The plastic deck of a service robot is held down by four screws and must not sag where they pull. A support is needed at each screw.

- The deck is 3 mm ABS. Its underside lies 11 mm above a flat aluminium plate.
- An M5 screw passes through deck and support into a nut in the plate.
- Clamping force: up to 500 N.
- With changing room temperature the deck moves up to 0.5 mm sideways against the screw.
- The support stays on the deck when the deck is lifted off, and nothing may show from above.
- Indoor use. Four per robot, 2,400 a year.

The support has to become part of an ABS deck without a visible fixing. I make it of ABS too, so that solvent cement joins the two.

It is a plain tube, 11 mm long to fill the gap. The bore is 6.6 mm, which leaves the M5 screw 0.8 mm of play each way, more than the 0.5 mm that the deck moves. With an outside of 16 mm the ring has 167 mm² of area, so 500 N presses it with 3 MPa, a low stress for ABS. The wide foot also gives the cement enough face.

Facing, drilling and parting from 16 mm rod makes it in one clamping, with no mould for so small a piece.

The part in FreeCAD (millimetres):

```python
"""Deck boss."""

import FreeCAD as App
import Part
from FreeCAD import Vector

CLEAR = {3: 3.4, 4: 4.5, 5: 5.5, 6: 6.6}  # ISO 273 clearance holes
WALL = 3
DECK_Z = 240
DECK_RECESS = 2
UPPER_Z = 220
UPPER_T = 4
FOOT_Z = UPPER_Z + UPPER_T
BOSS_D = 16
BOSS_H = DECK_Z - DECK_RECESS - WALL - FOOT_Z

boss = Part.makeCylinder(BOSS_D / 2, BOSS_H)
hole = Part.makeCylinder(CLEAR[6] / 2, BOSS_H + 2, Vector(0, 0, -1))
boss = boss.cut(hole)

result = boss
Part.show(result)
```
